Each motor must show its rating data for life, on the flat side of its painted steel shroud. Design the plate that carries them. The shroud is 1.5 mm thick there and has four 2.7 mm holes for 2.5 mm rivets, in a rectangle 66 mm long and 28 mm high. Shop air brings dust, splashed coolant and the occasional wipe with a rag. Hands pass over this side when the motor is moved, so nothing may catch or cut. There is no load. We need 1,500 a year.

Aluminium 5052-H32 doesn't rust in splashed coolant, and at 0.6 mm it is stiff enough to lie flat between its rivets. The plate is laser-cut, which needs no tool for so simple an outline, then tumbled and painted black. Tumbling takes the burr off the edges that hands touch. Paint alone would leave the plate blank, without the rating data. So before it is riveted on, each motor's data are laser-engraved through the black paint down to the bright aluminium, where coolant and a rag can't wipe them off as they could a print.

It measures 76 x 47 mm. That leaves 5 mm from each rivet to the short edges and 9.5 mm to the long ones, with a clear field between the rivets for the data. The corners have a 1 mm radius.

The four 2.7 mm holes repeat the shroud's pattern and size, so the 2.5 mm rivets pass through both without reaming. Rivets at all four corners keep the edges from lifting.

CAD program (CadQuery, mm):

```python
"""Rating plate. Each motor's data are laser-engraved through the black paint, and aren't modelled."""

import cadquery as cq

PLATE_T, RIVET_D = 0.61, 2.5
RATING_PLATE = (76, 47, 66, 28)

RIVET_HOLE = RIVET_D + 0.2

plate = (
    cq.Workplane("XY")
    .rect(*RATING_PLATE[:2])
    .extrude(PLATE_T)
    .edges("|Z")
    .fillet(1)
    .faces(">Z")
    .workplane(origin=(0, 0, PLATE_T))
    .rarray(*RATING_PLATE[2:], 2, 2)
    .hole(RIVET_HOLE)
)

result = plate
```
